Design the upright panel that closes the upper hull of a ground drone at its tail, and carries what people need to reach there.

Datum: vehicle centreline and ground, right positive.
- Side walls: outer faces 600.3 mm apart. Frame tube behind the panel up to 416 mm; panel from 402 mm to a tray floor whose underside is at 572 mm.
- Charging socket, 22 mm thread: (0, 522).
- Fan, 88 mm opening, M4 threads on an 82.5 mm square: (110, 510).
- Brake release lever: two M6 screws at (-215, 432) and (-215, 492); cable sockets 52 x 14 mm, round-ended, at (-215, 470).
- M12 cable glands: (262, 467), (-265, 535), (265, 535).
- A 200 N pull on the lever's 125 mm handle.
- Rain and mud; 20 a year.

Everything here is holes in the right places, so I make it one flat laser-cut sheet, 600.3 x 170 mm, and have every opening cut in the same pass. That leaves no marking out or hole-sawing in the workshop.

The width covers the ends of both side walls, so the corner welds lie outside where a torch can reach. The lower 14 mm lap the frame tube.

2 mm mild steel is enough. The lever's pull makes 200 x 0.125 = 25 N m, and its screws are 60 mm apart, so the harder-loaded one sees roughly 420 N. The fan opening leaves 18 mm of sheet above it.

Clearances are small where a part must seal: 22.5 mm for the socket and 12.5 mm for the glands. The lever's slot is 53 x 15 mm, 1 mm over its sockets.

The model, in CadQuery:

```python
"""Tail wall, seen from behind the drone.

The origin is the panel's lower left corner, 300.15 mm left of the centreline and 402 mm above the ground; x runs right, y up.
"""

import cadquery as cq

SKIN = 2
FIT_UP = 0.15  # between a frame and the skin that is welded round it
CLEAR = {3: 3.4, 4: 4.5, 5: 5.5, 6: 6.6, 8: 9, 10: 11, 12: 13.5}
FOAM_SQUEEZED = 2
FRAME_HALF = 298
TUB_TOP, SEAM = 397, 5
FAN_BORE = 88
FAN_PITCH = 82.5
DECK_FRAME_TOP = 568
DECK_T = 4
DECK_Z = DECK_FRAME_TOP + FOAM_SQUEEZED
PANEL_HOLE = 22.5
GLAND_HOLE = 12.5
STOP_GLAND_AT = (265, 535)
AERIAL_GLAND_AT = (262, 467)
CHARGE_AT, TAIL_FAN_AT, TOW_LEVER_AT = (0, 522), (110, 510), (-215, 470)
TOW_SCREWS = [(0, -38), (0, 22)]
TOW_SOCKETS = (52, 14, 12)


def grid(length, width):
    return [(x * length / 2, y * width / 2) for x in (-1, 1) for y in (-1, 1)]


SIDES = (-1, 1)
FAN_SCREWS = grid(FAN_PITCH, FAN_PITCH)
WALL_IN = FRAME_HALF + FIT_UP
WALL_OUT = WALL_IN + SKIN
TAIL_FLOOR = DECK_Z + DECK_T
STOP_GLANDS = [(side * STOP_GLAND_AT[0], STOP_GLAND_AT[1]) for side in SIDES]


def fan_holes(at):
    """The opening for a fan, and the holes for its screws: (x, y, diameter)."""
    return [(*at, FAN_BORE), *((at[0] + x, at[1] + y, CLEAR[4]) for x, y in FAN_SCREWS)]


def flat(length, width, t, holes=()):
    """A rectangular blank with its corner at the origin. holes: (x, y, diameter)."""
    profile = cq.Workplane("XY").rect(length, width, centered=False)
    for x, y, d in holes:
        profile = profile.pushPoints([(x, y)]).circle(d / 2)
    return profile.extrude(t)


UPPER_LOW = TUB_TOP + SEAM

holes = [(*CHARGE_AT, PANEL_HOLE), *((*at, GLAND_HOLE) for at in (AERIAL_GLAND_AT, *STOP_GLANDS)), *fan_holes(TAIL_FAN_AT),
         *((TOW_LEVER_AT[0] + y, TOW_LEVER_AT[1] + z, CLEAR[6]) for y, z in TOW_SCREWS)]
tow_slot = (
    cq.Workplane("XY")
    .center(WALL_OUT + TOW_LEVER_AT[0], TOW_LEVER_AT[1] - UPPER_LOW)
    .slot2D(TOW_SOCKETS[0] + 1, TOW_SOCKETS[1] + 1)
    .extrude(SKIN)
)

result = flat(
    2 * WALL_OUT, TAIL_FLOOR - SKIN - UPPER_LOW, SKIN, [(WALL_OUT + y, z - UPPER_LOW, d) for y, z, d in holes]
).cut(tow_slot)
```
